This body tilts at the end of a robot's forearm and carries the tool's roll drive. Datum: the wrist centre, x forward along the roll axis, y along the tilt axis.

- Tilt reducer: output face at y = 35, pilot 188, fourteen M12 on a 150 circle, a 12 mm dowel at x = 75. Its fixed case, 222 across, begins at y = 85; the forearm's cheek is at y = 100.
- Roll reducer: flange 226 across, seated at x = 253, spigot 176 reaching back to x = 207, twelve M10 on a 203 circle. Its 124 mm wheel lies at x = 170 to 192, and its end screw reaches x = 154.
- Roll motor: face at x = 95, axis at y = -80, pointing back; 130 square, pilot 110, four M8 on a 145 circle. Its 44 mm pinion meets that wheel.
- Two cable guides: face y = -4, M8 at (0, ±114) and (82, ±79).

Load: 500 kg at x = 565; tilt peak 7250 N m. Gears run in grease. 200 a year.

Two drives at right angles, a gear room and a motor seat have to share one stiff body, so it is a ductile iron sand casting with printed cores. A barrel 242 mm across carries the roll reducer. A hub 250 mm across carries the tilt reducer and ends at y = 96, 4 mm short of the cheek. Between them runs a hollow web with side walls of 23 mm, which takes the tilt moment without the weight of a solid block.

The motor sits on a cored neck beside the barrel. Four 9 mm ribs stiffen that neck. Both reducer pilots are bored to H7, 0.1 mm over their spigots. The dowel enters a radial slot, 14 x 12.05 mm, so it clocks the body and leaves centring to the pilot.

Four of the M10 holes run right through the flange, and hold the casting down for milling. Grease for the tilt reducer enters through a drilled way into the hub's core. That of the roll gears leaves at two plugged ports.

The model, in CadQuery:

```python
"""Wrist body. Its origin is the wrist centre, but x points backward here: the brief's x = 253 is -253. y is the brief's."""

import cadquery as cq
import math

STOCK = 3  # machining stock on castings
PITCH = {8: 1.25, 10: 1.5, 12: 1.75}  # metric coarse
TAP_DRILL = {8: 6.8, 10: 8.5, 12: 10.2}
PILOT_PLAY = 0.1  # what the seat of a bought reducer lies over its pilot
DRILL_POINT = 0.3  # length of a drill's point, in diameters
EDGE_BREAK, RIM_BEVEL = 0.5, 1  # on a cut edge that stays open; and what facing leaves of the bevel that is cast round a boss


def circle(d, count, start=0):
    """Places on a circle."""
    angles = [math.radians(start + 360 * k / count) for k in range(count)]
    return [(d / 2 * math.cos(a), d / 2 * math.sin(a)) for a in angles]


def near(y, x=0, z=0):
    """A face that looks toward -y; its places are (x, z)."""
    return cq.Plane((x, y, z), (1, 0, 0), (0, -1, 0))


def far(y, x=0, z=0):
    """A face that looks toward +y; its places are (x, -z)."""
    return cq.Plane((x, y, z), (1, 0, 0), (0, 1, 0))


def rear(x, y=0, z=0):
    """A face that looks toward +x; its places are (y, z)."""
    return cq.Plane((x, y, z), (0, 1, 0), (1, 0, 0))


def front(x, y=0, z=0):
    """A face that looks toward -x; its places are (y, -z)."""
    return cq.Plane((x, y, z), (0, 1, 0), (-1, 0, 0))


def upper(z, x=0, y=0):
    """A face that looks toward +z."""
    return cq.Plane((x, y, z), (1, 0, 0), (0, 0, 1))


def lower(z, x=0, y=0):
    """A face that looks toward -z; its places are (x, -y)."""
    return cq.Plane((x, y, z), (1, 0, 0), (0, 0, -1))


def flipped(points):
    return [(u, -v) for u, v in points]


def outline(*corners):
    """A sketch through corners (u, v) or (u, v, fillet)."""
    points = [corner[:2] for corner in corners]
    sketch = cq.Sketch().polygon(points + points[:1])
    for u, v, r in [corner for corner in corners if len(corner) > 2 and corner[2]]:
        sketch = sketch.reset().vertices(cq.selectors.NearestToPointSelector((u, v, 0))).fillet(r)
    return sketch.reset()


def turned(*profile, at=cq.Plane.XY()):
    """A body of revolution about the z of at, from corners (r, z) or (r, z, fillet)."""
    section = cq.Plane(at.origin, at.xDir, at.yDir * -1)
    return cq.Workplane(section).placeSketch(outline(*profile)).revolve(360, (0, 0), (0, 1))


def drum(at, d, length, edge=0):
    """A cylinder that stands on a plane, with its free edge rounded."""
    return turned((0, 0), (d / 2, 0), (d / 2, length, edge), (0, length), at=at)


def seat(floor, d, depth, lead):
    """A round seat that opens along the z of its floor, with a lead-in chamfer."""
    r = d / 2
    return turned((0, 0), (r, 0), (r, depth - lead), (r + lead, depth), (0, depth), at=floor)


def holes(face, points, d, depth, thread=0, thread_depth=0, sink=0, sunk=0, broken=0):
    """Holes into a face. A counterbore of the diameter sink has its floor on that face and is sunk high."""
    r = d / 2
    profile = [(0, -depth - DRILL_POINT * d), (r, -depth)]
    if thread:
        profile += [(r, -thread_depth), (thread / 2, -thread_depth)]
        r = thread / 2
    profile += [(r, -broken), (r + broken, 0)] if broken else [(r, 0)]
    profile += [(sink / 2, 0), (sink / 2, sunk), (0, sunk)] if sink else [(0, 0)]
    hole = turned(*profile).val()
    return cq.Workplane(face).pushPoints(points).eachpoint(lambda at: hole.moved(at), True)


def tapped(face, points, size, depth, drilled=0):
    return holes(face, points, TAP_DRILL[size], drilled or depth + math.ceil(2.5 * PITCH[size]), size, depth)


def grease_ports(face, points, depth, sunk):
    """The two outlets of a gear room, each for a DIN 908 plug M12 x 1.5 on its sealing ring."""
    return holes(face, points, 10.5, depth + 4, 12, depth, 20, sunk)


def grease_way(face, length):
    """A drilled way for grease, shut by a DIN 906 taper plug M12 x 1.5."""
    return holes(face, [(0, 0)], 10.5, length, 12, 13)


def zero_hole(face):
    """At an axis's zero, a gauge with two pins enters this hole and its mate on the next link."""
    return holes(face, [(0, 0)], 6, 10, broken=EDGE_BREAK)


# AC servo of axes 5, 6
SMALL_FRAME, SMALL_PILOT, SMALL_CIRCLE, SMALL_SCREW = 130, 110, 145, 8
MOTOR_SCREWS = circle(SMALL_CIRCLE, 4, 45)

DOWEL, DOWEL_LENGTH = 12, 24  # pressed into each carrier
DOWEL_SLOT = (DOWEL + 2, DOWEL + 0.05, DOWEL_LENGTH / 2 + 1)  # length, width and depth; it runs radially, so the pilot alone centres the link and the dowel only clocks it

# Solid cycloidal reducers
REDUCER_5_CARRIER, REDUCER_5_SPIGOT = 188, 222
REDUCER_5_CARRIER_SCREWS, REDUCER_5_CARRIER_SCREW = circle(150, 14, 180 / 14), 12
REDUCER_5_DOWEL_CIRCLE = 150
REDUCER_6_SPIGOT = 176
REDUCER_6_CASE_SCREWS, REDUCER_6_CASE_SCREW = circle(203, 12, 180 / 12), 10
JOINT_5 = far(35)

WRIST_BARREL, WRIST_FRONT, WRIST_BACK = 242, -253, -185
WRIST_HUB, WRIST_HUB_Y, WRIST_CORE = 250, (-4, 96), 90
GEARS_6 = (60, 20)
MODULE_6 = 2
MOTOR_6 = rear(-95, -MODULE_6 * sum(GEARS_6) / 2)
GUIDE_SCREWS = [(0, 114), (-82, 79)]  # of the upper cable guide
NEAR_CASE_SCREWS = [(y, z) for y, z in REDUCER_6_CASE_SCREWS if y < 0 and abs(z) > SMALL_FRAME / 2]  # their holes run through, and hold it down for milling
NECK_RIB, NECK_RIB_THICK, NECK_RIB_ANGLES = [(20, -92), (41, -92), (61, -17), (20, -17)], 9, (90, 160, 200, 270)  # gussets along motor 6's neck
TIE_RELIEF = (34, 40, 5, 3, 80)  # sunk 3 into the hub, behind the upper guide's cable ties


def wrist_casting():
    r = WRIST_BARREL / 2
    hub_near, hub_far = WRIST_HUB_Y
    hub_length = hub_far - hub_near

    web = drum(rear(WRIST_BACK - 10), WRIST_BARREL - 2, -WRIST_BACK + 10).intersect(
        cq.Workplane(near(hub_far - 1)).rect(500, 400).extrude(hub_length - 2)
    )
    web_room = drum(rear(WRIST_BACK), WRIST_BARREL - 44, -WRIST_BACK - 40).intersect(
        cq.Workplane(near(hub_far - 24)).rect(500, 400).circle(WRIST_HUB / 2 - 2).extrude(hub_length - 48)
    )

    # Barrel, web and hub
    bevel = STOCK + RIM_BEVEL
    face = WRIST_FRONT - STOCK
    wrist = turned(
        (0, face), (r - bevel, face), (r, face + bevel), (r, WRIST_BACK, 8),
        (82, WRIST_BACK, 6), (74, -142, 15), (0, -142), at=rear(0),
    )
    wrist = wrist.cut(
        cq.Workplane(upper(-150)).polyline([(-220, 130), (-198, hub_far), (0, hub_far), (0, 130)]).close().extrude(300)
    )
    wrist = wrist.union(web)
    wrist = wrist.union(
        turned((0, 0), (WRIST_HUB / 2, 0, 3), (WRIST_HUB / 2, hub_length, 4), (0, hub_length), at=near(hub_far))
    )

    # Motor 6's neck and flange
    wrist = wrist.union(turned((0, -105), (38, -105), (42, -50, 40), (60, -16), (0, -16), at=MOTOR_6))
    wrist = wrist.union(
        cq.Workplane(rear(MOTOR_6.origin.x - 18, MOTOR_6.origin.y))
        .rect(SMALL_FRAME - 6, SMALL_FRAME)
        .extrude(18 + STOCK)
        .edges("|X")
        .fillet(12)
        .faces("<X")
        .edges()
        .fillet(3)
        .faces(">X")
        .edges()
        .chamfer(bevel)
    )
    rib = cq.Workplane("XZ").polyline(NECK_RIB).close().extrude(NECK_RIB_THICK / 2, both=True).val()
    for angle in NECK_RIB_ANGLES:
        wrist = wrist.union(
            cq.Workplane(obj=rib.moved(cq.Location(MOTOR_6) * cq.Location((0, 0, 0), (0, 0, 1), angle)))
        )

    w, h, corner, x, z = TIE_RELIEF
    wrist = wrist.cut(
        cq.Workplane(near(hub_near + 3, x, z)).rect(w, h).extrude(4).edges("|Y").fillet(corner)
    )
    for y, z in MOTOR_SCREWS:
        wrist = wrist.union(drum(front(MOTOR_6.origin.x - 10, MOTOR_6.origin.y + y, z), 20, 24, 4))

    # Cored rooms
    wrist = wrist.cut(
        turned(
            (0, -205), (66, -205), (66, -165, 4), (26, -165), (26, -159),
            (13, -159), (13, -150), (0, -150), at=rear(0),
        )
    )
    wrist = wrist.cut(turned((0, -110), (25, -110), (25, 10), (0, 10), at=MOTOR_6))
    wrist = wrist.cut(drum(near(JOINT_5.origin.y + 10), WRIST_CORE, 28, 10))
    return wrist.cut(web_room)


slot_length, slot_width, slot_depth = DOWEL_SLOT

# Seats and faces
wrist = (
    wrist_casting()
    .cut(drum(far(80), REDUCER_5_SPIGOT + 5, WRIST_HUB_Y[1] - 80))
    .cut(seat(JOINT_5, REDUCER_5_CARRIER + PILOT_PLAY, 80 - JOINT_5.origin.y, 1))
    .cut(
        cq.Workplane(far(JOINT_5.origin.y - slot_depth, -REDUCER_5_DOWEL_CIRCLE / 2))
        .slot2D(slot_length, slot_width)
        .extrude(slot_depth + 1)
    )
    .cut(drum(front(WRIST_FRONT), WRIST_BARREL + 6, STOCK + 1))
    .cut(seat(front(-199), REDUCER_6_SPIGOT + PILOT_PLAY, -199 - WRIST_FRONT, 1))
    .cut(cq.Workplane(MOTOR_6).rect(SMALL_FRAME - 4, SMALL_FRAME + 4).extrude(STOCK + 1))
    .cut(seat(rear(MOTOR_6.origin.x - 6, MOTOR_6.origin.y), SMALL_PILOT, 6, 0.5))
)

# Holes
far_case_screws = [at for at in REDUCER_6_CASE_SCREWS if at not in NEAR_CASE_SCREWS]
result = (
    wrist
    .cut(tapped(front(WRIST_FRONT), NEAR_CASE_SCREWS, REDUCER_6_CASE_SCREW, 22, WRIST_BACK - WRIST_FRONT + 1))
    .cut(grease_ports(far(WRIST_HUB_Y[1] - 6), [(-162, way * 45) for way in (1, -1)], 22, 6))
    # new grease passes between two screws into the hub's core, through reducer 5, and leaves at the gear cover's plugs
    .cut(grease_way(rear(WRIST_HUB / 2, JOINT_5.origin.y - 11), 86))
    .cut(tapped(near(WRIST_HUB_Y[0]), GUIDE_SCREWS + flipped(GUIDE_SCREWS), 8, 18))
    .cut(tapped(JOINT_5, REDUCER_5_CARRIER_SCREWS, REDUCER_5_CARRIER_SCREW, 24))
    .cut(zero_hole(lower(-WRIST_HUB / 2, y=60)))
    .cut(zero_hole(upper(WRIST_BARREL / 2, x=WRIST_FRONT + 18)))
    .cut(tapped(front(WRIST_FRONT), far_case_screws, REDUCER_6_CASE_SCREW, 22))
    .cut(tapped(MOTOR_6, MOTOR_SCREWS, SMALL_SCREW, 21, 25))
)
```
